Three stacked pistons open a gas valve with pilot air at 4.2 to 6.2 bar; this lowest one presses on a steel button, which shuts the valve under a spring force of up to 340 N from above. From its chamber floor, with the valve open, the button's top is at -7.9 mm, a 6 mm guide bore runs from -7.2 to 0, a 23 mm cylinder from 0 to 4.4, a partition with a 6 mm bore from 4.4 to 6.4, and the next piston's underside is at 7.1, where air arrives through a central 2 mm hole. The stroke is 0.35 mm and is stopped higher up; air must reach the chamber even with the valve shut, but neither the vented space above this piston nor the button, the O-rings are 20 x 1.5 and 4.2 x 1 mm, and 3,000 pieces a year work in dry air at 5 to 50 °C.

Air has to pass from the top end to the chamber floor and no further. A 2 mm bore therefore runs 8 mm down from the top and ends blind, and a 1.2 mm cross hole leads out just under the piston. With the valve shut, the hole's upper edge still stands 0.25 above the floor.

No process gas touches the part, so it is turned from 6061-T6 and anodised. Its weakest section is the upper rod's groove, 4.26 across round the 2 mm bore: 340 N / 11.1 mm² = 31 MPa.

The rods are 5.94 and have 0.03 play a side; the piston is 22.88 and has 0.06. The rods, with the closer fit, thus do most of the guiding. All three grooves squeeze their O-rings by 13%. The piston's 3.5 thickness is a 1.9 groove between two 0.8 lips. When open, its top stays 0.2 below the partition, so it cannot end the stroke early.

CAD program (CadQuery, mm):

```python
"""Lower piston. The chamber floor is at z = BASE_FLOOR = 4.6, not at 0."""

import cadquery as cq

PLAY = 0.06
LEDGE = -8
DIAPHRAGM_T = 0.1
DOME = 0.5
BUTTON_H = 4
BUTTON_Z = LEDGE + 2 * DIAPHRAGM_T + DOME
BUTTON_TOP = BUTTON_Z + BUTTON_H
BORE = 23
BASE_TOP = 9
STAGE = 6.4
WALL_T = 2
PISTON_T = 3.5
PISTON_GAP = 0.7
ROD_D = 6
AIR_D = 2
VENT_D = 1.2
BASE_FLOOR = BASE_TOP - STAGE + WALL_T
LOWER_Z, MIDDLE_Z = [BASE_FLOOR + PISTON_GAP + i * STAGE for i in range(2)]
PISTON_SEAL, ROD_SEAL = (20.4, 1.9), (4.26, 1.3)  # root diameter and width of the groove
ROD_SEALS_Z = [z + 1.2 for z in (0, BASE_TOP)]


def cylinder(d, low, top):
    return cq.Workplane("XY", origin=(0, 0, low)).circle(d / 2).extrude(top - low)


def grooved(d, seal, seals_z, low, top):
    """A cylinder of diameter d with O-ring grooves at seals_z and chamfered outer corners."""
    root, width = seal
    body = cylinder(root, low, top)
    starts = [low] + [z + width / 2 for z in seals_z]
    ends = [z - width / 2 for z in seals_z] + [top]
    for start, end in zip(starts, ends):
        body = body.union(cylinder(d, start, end).edges("%CIRCLE").chamfer(0.15))
    return body


rod = grooved(ROD_D - PLAY, ROD_SEAL, ROD_SEALS_Z, BUTTON_TOP, MIDDLE_Z)
piston = grooved(BORE - 2 * PLAY, PISTON_SEAL, [LOWER_Z + PISTON_T / 2], LOWER_Z, LOWER_Z + PISTON_T)

# the air bore, and the cross hole that leads from it into the chamber
air = cylinder(AIR_D, BASE_FLOOR - 0.9, MIDDLE_Z)
vent = cq.Workplane("XZ", origin=(0, ROD_D / 2, BASE_FLOOR)).circle(VENT_D / 2).extrude(ROD_D / 2)

result = rod.union(piston).cut(air).cut(vent)
```
